An exhaust downpipe hangs partly from an engine stud, and this part connects the two. The datum is a point on the skin of the pipe, which is 100 mm in outside diameter with a 1.5 mm wall; X points straight out, Z along the gas flow, and the axes are right-handed. The M8 stud, with a flange nut, passes through (56.2, 12.9, −21.4) along (0.34, 0.07, 0.94), and its distance from the pipe varies by up to 6 mm. A fitter may pull 150 N along the stud's direction before the nut is on, and road shocks bring 145 N. The pipe's wall reaches about 600 °C and grows 2 to 3 mm along the stud, against an engine that stays much cooler. One goes on each pipe, 1,500 a year.

A flat plate square to the stud lets the nut bear evenly and needs no bending. It is laser cut from 4 mm stainless steel 304, tumbled, and fillet welded to the pipe.

The stud is 61.5 mm from the datum. With a 32 mm width, the 150 N pull gives 150 × 61.5 / (32 × 4²/6) = 108 MPa at the middle of the foot, and about 130 MPa at its far corner with the stud 6 mm further out. A 3 mm plate would reach about 230 MPa there, above the cold proof stress.

The slot is 26 × 10 mm along the plate, so the stud can sit 9 mm either way. Its width lets a flange nut bear on both sides. 

The foot is cut to an arc that follows the pipe. Because the plate leans 20°, one face touches and the weld fills the wedge under the other.

The slot gives nothing along the stud, so the plate must bend as the pipe grows. On a rigid stud its foot would yield, and it needs a heat-cycle test.

The part in CadQuery (millimetres):

```python
"""Upper bracket, drawn flat: its origin is the datum, but X runs along the plate to the stud and Z along the stud."""

from math import sqrt
import cadquery as cq

TUBE_D = 100
TUBE_R = TUBE_D / 2
PLATE, CORNER_R, SLOT_L, SLOT_FROM_TIP = 4, 5, 26, 22.5
SLOT_W = 10
BRACKET_LEAN, BRACKET_TWIST = 20, -4
UPPER_L, UPPER_W, UPPER_AT, UPPER_CLOCK, UPPER_SWING = 84, 32, 164, 62.5, 13.5


def on_tube(along, clock):
    """A place on a tube's skin, with X pointing out of it."""
    return cq.Location((0, 0, along), (0, 0, 1), -clock) * cq.Location((TUBE_R, 0, 0))


UPPER_FOOT = (
    on_tube(UPPER_AT, UPPER_CLOCK)
    * cq.Location((0, 0, 0), (1, 0, 0), BRACKET_TWIST)
    * cq.Location((0, 0, 0), (0, 1, 0), BRACKET_LEAN)
    * cq.Location((0, 0, 0), (0, 0, 1), UPPER_SWING)
)


def saddle(foot, width):
    """Three points of the arc on which a leaning bracket meets the body."""
    way = cq.Plane(foot).xDir
    a = way.x**2 + way.y**2

    def skin(y, z):
        px, py, _ = (foot * cq.Location((0, y, z))).toTuple()[0]
        b = px * way.x + py * way.y
        return (sqrt(b * b - a * (px**2 + py**2 - TUBE_R**2)) - b) / a

    return [(max(skin(y, -PLATE / 2), skin(y, PLATE / 2)), y) for y in (-width / 2, 0, width / 2)]


foot = UPPER_FOOT
length = UPPER_L
width = UPPER_W

arc = saddle(foot, width)
plate = (
    cq.Workplane("XY")
    .moveTo(*arc[0])
    .threePointArc(arc[1], arc[2])
    .lineTo(length, width / 2)
    .lineTo(length, -width / 2)
    .close()
    .moveTo(length - SLOT_FROM_TIP, 0)
    .slot2D(SLOT_L, SLOT_W)
    .extrude(PLATE / 2, both=True)
    .edges("|Z and >X")
    .fillet(CORNER_R)
)

result = plate
```
